This piece closes a robot's trunk from behind and takes a 20 N push. With x forward and z up from the point midway between the hips, it meets frame ears with rear faces at x = -5.85, at y = ±24, z = 82 and 140, beyond which M2 inserts wait at x = -4.15; the front shell meets it at x = 6 up to z = 134, slanting to x = 24, z = 145, then rising, both 54 mm wide at z = 62 and 78 mm from z = 116. Inside are a loose battery (x -25 to -6, y ±18.5, top at z = 133.5), two arm looms crossing above it either side of the middle, and a circuit board to x = -36, z = 79 to 113; leg looms sweep out below z = 76 as the waist turns ±45°, 39 mm shoulder drums turn beyond y = ±33 at x = 6, z = 124, round fixed 35 mm bearing collars that reach out to y = ±34.5, and a 27.4 mm wide neck tilts at x = 24 between frame lugs 34 mm across, up to z = 150.5; the frame's floor, 40.6 mm wide, lies at z = 62.5 to 65.5; 40 a year, indoors.

The push decides how this cover is held, and the looms decide where it ends. It is PA12, powder-printed open side down, with a 1.8 mm wall.

Four 6.5 mm bosses run from the back wall to the frame's ears, so the push goes into the frame at about 5 N each. The screws enter through the bosses, with 2 mm of nylon under their heads. The holes are 2.4 mm, because printed patterns this far apart scatter.

The hem rises to z = 76 and 81 at the rear, and the floor is cut away there, so the leg looms can sweep.

A 3 mm rib runs forward from the back wall, 0.15 mm above the battery. It keeps the battery down and the two arm looms apart.

Three slots, 24 x 1.6 mm, open behind the circuit board. The shoulder sockets leave 1 mm to the drums, and the ways for the arm leads are open to the seam.

The part in CadQuery (millimetres):

```python
"""Back shell."""

import math
import cadquery as cq

SHOULDER_X = 6
SHOULDER_Z = 124
NECK_X = 24
WALL = 1.8
PLAY = 0.15
CHEST_BOTTOM, CHEST_Y, CHEST_WAIST_Y, CHEST_WIDEST_Z = 63, 39, 27, 116
CHEST_SIDE = [
    (13, 57), (24.5, 72), (36, 88), (45, 105), (47.5, 121), (45, 135), (37, 146), (24, 152), (4, 156.5), (-12, 153.5), (-26, 144),
    (-36, 128), (-43, 104), (-47, 80), (-48, 57),
]
CHEST_CROWN = [2, 2.5, 3.5, 4.5, 5, 4.5, 3, 1.5, 1, 1.5, 2, 2.5, 2.5, 2.5, 2.5]  # how far each point falls away toward the flanks
CHEST_HEM = [(-60, 81), (-46, 81), (-41, 76), (-22, 76), (-13, CHEST_BOTTOM), (60, CHEST_BOTTOM)]  # cut away over the waist's leads
CHEST_SEAM = [(SHOULDER_X, 50), (SHOULDER_X, 134), (NECK_X, 145), (NECK_X, 170)]
SOCKET_Y = 32
SOCKET_FLOOR = [(-15, 138), (3, 149), (20, 144), (29, 134), (29, 120), (12, 84), (-23, 100)]
SOCKET_RIM = [(-21, 142), (4, 154), (26, 148.5), (39, 137), (41, 116), (24, 70), (-36, 98)]
YOKE_SLOT = [(1, 140), (17, 136.5), (21.5, 142), (19, 144), (10, 147.5), (1, 149, 2)]
COLLAR_Y, COLLAR_X = 17.8, (2, 43)
VENT_Y, VENT_Z, VENT_H = 12, (100, 104, 108), 1.6
LINE = 0.4
SEAM_W = 0.6
HEAD_BORE = 3.4
BOSS_D = 6.5
M2_MEDIUM = 2.4  # ISO 273 medium, where a sintered piece's pattern of screws must all go in at once
SHELL_GRIP = 2
PACK_X = (-25, -6)
PACK_Z = (65.5, 133.5)

COLLAR_D = 35
CRADLE_Y = 20.3
CRADLE_R = 10.7
SPINE_X = (-5.85, -4.15)
TRUNK_SCREWS = [(y, z) for y in (-24, 24) for z in (82, 140)]
PLANES = {"x": ("YZ", 1), "y": ("XZ", -1), "z": ("XY", 1)}  # plane square to each axis, and the sense of its normal


def slab(axis, corners, start, end):
    """An outline extruded along an axis: corners are (y, z), (x, z) or (x, y), with a radius where rounded."""
    sketch = cq.Sketch().polygon([corner[:2] for corner in corners + corners[:1]])
    for u, v, *radius in corners:
        if radius:
            sketch = sketch.vertices(cq.selectors.NearestToPointSelector((u, v, 0))).fillet(radius[0]).reset()
    plane, way = PLANES[axis]
    return cq.Workplane(plane).workplane(offset=way * start).placeSketch(sketch).extrude(way * (end - start))


def block(x, y, z):
    """A box between two x, two y and two z."""
    size = [abs(b - a) for a, b in (x, y, z)]
    return cq.Workplane("XY").box(*size).translate((sum(x) / 2, sum(y) / 2, sum(z) / 2))


def both_sides(half):
    """An outline of (x, y) for y above 0, closed by its mirror image."""
    return half + [(x, -y, *radius) for x, y, *radius in reversed(half)]


def inset(points, amounts):
    """An open run of points, each moved to its left."""
    moved = []
    for k, ((u, v), by) in enumerate(zip(points, amounts)):
        (u0, v0), (u1, v1) = points[max(k - 1, 0)], points[min(k + 1, len(points) - 1)]
        run = math.hypot(u1 - u0, v1 - v0)
        moved.append((u - by * (v1 - v0) / run, v + by * (u1 - u0) / run))
    return moved


def chest_section(y, wall):
    points = inset(CHEST_SIDE, [wall + crown * (y != 0) for crown in CHEST_CROWN])
    return (
        cq.Workplane("XZ", origin=(0, y, 0))
        .spline(points, parameters=list(range(len(points))))
        .lineTo(points[-1][0], 50)
        .lineTo(points[0][0], 50)
        .close()
        .val()
    )


def chest_band(wall=0):
    """Breast, yoke and back in one crowned band."""
    sections = [chest_section(y, wall) for y in (-CHEST_Y - 1, 0, CHEST_Y + 1)]
    return cq.Workplane(obj=cq.Solid.makeLoft(sections))


def socket_section(y, corners):
    return cq.Wire.makePolygon([cq.Vector(x, y, z) for x, z in corners], close=True)


def chest_skin(wall=0):
    flank = [(CHEST_WAIST_Y - wall, CHEST_BOTTOM - 1), (CHEST_Y - wall, CHEST_WIDEST_Z), (CHEST_Y - wall, 170)]
    hollow = cq.Workplane(
        obj=cq.Solid.makeLoft(
            [
                socket_section(SOCKET_Y - wall, SOCKET_FLOOR),
                socket_section(CHEST_Y + 0.3 - 2 * wall, SOCKET_RIM),
                socket_section(CHEST_Y + 5, SOCKET_RIM),
            ],
            True,
        )
    )
    return (
        chest_band(wall)
        .intersect(slab("x", flank + [(-y, z) for y, z in reversed(flank)], -60, 60))
        .intersect(slab("y", [(x + wall, z + wall) for x, z in CHEST_HEM] + [(60, 170), (-60, 170)], -50, 50))
        .cut(hollow)
        .cut(hollow.mirror("XZ"))
    )


def floor_plan(play=0):
    return both_sides([(15 + play, 10 + play, 3), (SHOULDER_X + 1.5 + play, CRADLE_Y + play, 3), (PACK_X[0] - 1.8 - play, CRADLE_Y + play, CRADLE_R)])


def chest_wall():
    back, front = COLLAR_X
    return (
        chest_skin()
        .cut(chest_skin(WALL))
        .cut(slab("z", both_sides([(front, COLLAR_Y, 11), (back, COLLAR_Y, 2)]), 136, 170))
        .cut(slab("z", floor_plan(0.3), 60, 67))
        .cut(slab("z", both_sides([(front + 1.5, COLLAR_Y - 1, 11), (back + 1, COLLAR_Y - 1)]), 137.2, 170))  # blunts the collar's lip
        .cut(cq.Workplane("XZ").center(SHOULDER_X, SHOULDER_Z).circle((COLLAR_D + 1) / 2).extrude(40, both=True))
        .cut(slab("y", YOKE_SLOT, -40, 40))  # ways of the arms' leads, open to the seam
    )


def trunk_rods(d, start, end):
    """Cylinders on the trunk's screws, between two x."""
    return cq.Workplane("YZ", origin=(start, 0, 0)).pushPoints(TRUNK_SCREWS).circle(d / 2).extrude(end - start)


seat_x = SPINE_X[0] - SHELL_GRIP
mid_skin = chest_skin(WALL / 2)

shell = (
    chest_wall()
    .intersect(slab("y", CHEST_SEAM + [(-70, 170), (-70, 50)], -50, 50))
    .cut(block((NECK_X - SEAM_W, NECK_X), (-50, 50), (CHEST_SEAM[2][1], 170)).cut(chest_band(LINE)))
    .union(trunk_rods(BOSS_D, SPINE_X[0], seat_x - 50).intersect(mid_skin))
    # a rib that keeps the pack down, and the two arms' bights apart
    .union(block((-40, -12), (-1.5, 1.5), (PACK_Z[1] + PLAY, PACK_Z[1] + 8)).intersect(mid_skin))
    # clearance holes, counterbored from the seat outward
    .cut(trunk_rods(M2_MEDIUM, SPINE_X[0] + 0.1, seat_x))
    .cut(trunk_rods(HEAD_BORE, seat_x, seat_x - 50))
    .cut(slab("x", [(-CHEST_WAIST_Y + WALL, 62), (CHEST_WAIST_Y - WALL, 62), (28.5, 78.5), (-28.5, 78.5)], -40, -4))  # way of the leads to the pelvis
)
for z in VENT_Z:
    shell = shell.cut(block((-60, -37), (-VENT_Y, VENT_Y), (z, z + VENT_H)))

result = shell
```
